One end of an 80 mm air cylinder needs a cover that holds 8 bar, the relief valve's setting, and leads air to the outer side of the piston without outside pipes. Seen from outside and measured from the bore's axis, the cylinder's flat end has an 82 mm mouth, four M6 threads 32 mm to either side and 35.5 mm above and below, and a 4 mm air passage 39.5 mm to the right and 24.5 mm down; the end face reaches 57 mm to the right and 53.5 mm up and down. The seal is an 86 x 2 mm O-ring, the cover may stand out by 46 mm, and 3,000 a year see -20 to 80 °C and 20 changes an hour, day and night.

A hollow cover with a shaped outline is quick to die cast, and 3,000 a year spread the cost of the die. A380 is used, with drafted sides and a 4 mm wall in the crown. The seal groove, air duct and screw holes are machined.

The air passage lies outside the bore's mouth, so a plain round seal would shut it out. The groove therefore follows a keyhole line, round the bore and in a loop round the passage. One O-ring seals both. Within the loop, a duct 4 mm wide and 3 mm deep leads the air into the cover's hollow. The flange follows the cylinder's outline, which gives the loop its room on the right.

At 8 bar the cover is pushed off with 0.8 x π x 42.35², about 4.5 kN, or 1.1 kN a screw; the plate under the heads is 8 mm thick. Taken as a flat clamped plate, the crown's top sees 0.75 x 0.8 x 34² / 4² = 43 MPa, against a yield of 160. This is still to be tested under pressure.

The model, in CadQuery:

```python
"""Near end cap."""

from math import acos, atan2, cos, degrees, hypot, radians, sin, tan
import cadquery as cq

CLEAR = {3: 3.6, 5: 5.5, 6: 6.6, 8: 9}
DRAFT = 1.5
PLAY = 0.1
GROOVE_W, GROOVE_H = 2.7, 1.5  # for a 2 mm cord in a face
HALF_H = 53.5
SIDE = 46
AIR_PAD = 57
SHOULDER = 42.5
PLATE_W = 78
SECTION = [(-33, -HALF_H, 2), (33, -HALF_H, 2), (33.5, -44, 1.5), (AIR_PAD, -SHOULDER - 1, 2.5), (AIR_PAD, 3, 2.5), (SIDE, 5, 4),
           (SIDE, SHOULDER + 1, 2.5), (25.5, SHOULDER + 1, 3), (23.5, HALF_H, 3.5), (-23.5, HALF_H, 3.5), (-25.5, SHOULDER + 1, 3),
           (-40, SHOULDER + 1, 3.5), (-40, 24, 6), (-SIDE - 2, 0, 45), (-40, -24, 6), (-40, -SHOULDER - 1, 3.5), (-33.5, -44, 1.5)]
CAP_SCREWS = [(x, y) for x in (-32, 32) for y in (-35.5, 35.5)]
FLANGE_T, PLATE_T, CROWN_FOOT, CROWN_R, CROWN_EDGE, CROWN_H, CROWN_WALL = 6.5, 8, 42, 38, 24.5, 28, 4
PASSAGE_D = 4
PASSAGE = (39.5, -24.5)
CAP_RING_R = 42.35
LOOP_R = 7
LOOP_AT = 44.5
DUCT_DEPTH = 3


def polar(r, angle):
    return r * cos(radians(angle)), r * sin(radians(angle))


def contour(points, plane="XY"):
    """A closed wire through points; a third number is the radius of the arc that ends there, clockwise if positive."""
    line = cq.Workplane(plane).moveTo(*points[0][:2])
    for b in points[1:] + points[:1]:
        line = line.radiusArc(b[:2], b[2]) if len(b) > 2 else line.lineTo(*b)
    return line.close()


def rounded(corners):
    """The contour points of a polygon with a radius at each corner."""
    points = []
    for a, (x, y, r), b in zip(corners[-1:] + corners, corners, corners[1:] + corners[:1]):
        u, v = (cq.Vector(p[0] - x, p[1] - y).normalized() for p in (a, b))
        back = r / tan(acos(u.dot(v)) / 2)
        points += [(x + u.x * back, y + u.y * back), (x + v.x * back, y + v.y * back, r if u.cross(v).z > 0 else -r)]
    return points


def crown(inset, foot):
    """The end cap's domed cone, or the room in it."""
    r, edge, rise = CROWN_R - inset, CROWN_EDGE - inset, CROWN_H - CROWN_EDGE
    profile = [(0, foot), (CROWN_FOOT - 0.75 * inset, foot), (r, edge), (0, edge + rise, -(r * r + rise * rise) / (2 * rise))]
    return (
        contour(profile, "XZ")
        .revolve(360, (0, 0, 0), (0, 1, 0))
        .edges()
        .filter(lambda e: abs(e.Center().z - edge) < 0.1)
        .fillet(2)
    )


def end_cap_casting():
    flange = contour(rounded(SECTION)).extrude(FLANGE_T, taper=DRAFT).faces(">Z").edges().fillet(0.7)
    plate = (
        cq.Workplane("XY", origin=(0, 0, FLANGE_T))
        .placeSketch(cq.Sketch().rect(PLATE_W, 2 * SHOULDER).vertices().fillet(4))
        .extrude(PLATE_T - FLANGE_T, taper=15)
        .faces(">Z")
        .edges()
        .fillet(1)
    )
    return (
        flange.union(plate)
        .union(crown(0, FLANGE_T))
        .faces("%CONE")
        .sort(lambda f: f.Area())[-1]
        .edges()
        .filter(lambda e: e.Center().z < PLATE_T + PLAY)
        .fillet(0.8)
        .cut(crown(CROWN_WALL, -1))
    )


def keyhole(out=0.0):
    """The line of an end cap's O-ring, or one further out: round the bore, with a loop round the air passage."""
    way, r, far = degrees(atan2(PASSAGE[1], PASSAGE[0])), CAP_RING_R + out, CAP_RING_R + LOOP_R
    eye = cq.Vector(*polar(LOOP_AT, way))
    swing = degrees(acos((far ** 2 + LOOP_AT ** 2 - 4 * LOOP_R ** 2) / (2 * far * LOOP_AT)))
    p, q = (eye + (cq.Vector(*polar(far, way + s * swing)) - eye).normalized() * (LOOP_R + out) for s in (-1, 1))
    return [(*polar(r, way - swing), -r), (p.x, p.y, LOOP_R - out), (q.x, q.y, -LOOP_R - out), (*polar(r, way + swing), LOOP_R - out),
            (*polar(r, way + 180), -r)]


groove = contour(keyhole(GROOVE_W / 2)).extrude(GROOVE_H).cut(contour(keyhole(-GROOVE_W / 2)).extrude(GROOVE_H))

# leads the passage's air behind the piston
duct = (
    cq.Workplane("XY")
    .moveTo(0.8 * PASSAGE[0], 0.8 * PASSAGE[1])
    .slot2D(0.4 * hypot(*PASSAGE) + PASSAGE_D, PASSAGE_D, degrees(atan2(PASSAGE[1], PASSAGE[0])))
    .extrude(DUCT_DEPTH)
)

result = (
    end_cap_casting()
    .cut(groove)
    .cut(duct)
    .copyWorkplane(cq.Workplane("XY", origin=(0, 0, PLATE_T)))
    .pushPoints(CAP_SCREWS)
    .hole(CLEAR[6], PLATE_T)
)
```
